- Carries the magnetic flux of a two-pole induction motor's rotor and holds its cage.
- Datum: shaft axis and the core's rear face.
- Shaft seat Ø18.04, with a shoulder at 90; the core is shrunk on and must pass 1.2 N·m.
- Stator bore Ø33, 90 long, level with the core.
- Cage: sixteen copper bars, Ø3, on a Ø28 circle, brazed to a copper ring at each end.
- Runs at up to 24,000 rpm, in a warm, closed motor.
- 5,000 a year.

Changing flux would heat a solid core, so this one is a stack of 0.35 mm electrical steel sheets. At this volume a stamping die pays, and it punches holes and slits together. The outside is ground after the cage is brazed.

Ø32.4 leaves a 0.3 mm air gap. The bar holes are Ø3.1, which gives braze and bars 0.1 mm of play, and leave 2.4 mm of steel between neighbours. A 1 mm slit opens each hole to the air gap. Without it, a 0.65 mm iron bridge would lead flux past the bar.

The bore is Ø18, so the shaft sits 0.04 mm tight. Counting only the steel inside the bar holes, that presses with about 110 MPa and carries over 400 N·m at a friction of 0.1.

CAD program (CadQuery, mm):

```python
"""Rotor core."""

import cadquery as cq

STACK_L = 90
STATOR_BORE = 33
AIR_GAP = 0.3
ROTOR_D, ROTOR_BORE = STATOR_BORE - 2 * AIR_GAP, 18
BARS = 16
BAR_HOLE = 3.1
BAR_PCD = 28
BAR_SLIT = 1  # opens each bar's hole to the air gap, so that no iron bridge shunts the flux

slits = (
    cq.Workplane("XY")
    .polarArray(ROTOR_D / 2, 0, 360, BARS)
    .rect(BAR_HOLE, BAR_SLIT)
    .extrude(STACK_L)
)

core = (
    cq.Workplane("XY")
    .circle(ROTOR_D / 2)
    .circle(ROTOR_BORE / 2)
    .polarArray(BAR_PCD / 2, 0, 360, BARS)
    .circle(BAR_HOLE / 2)
    .extrude(STACK_L)
    .cut(slits)
)

result = core
```
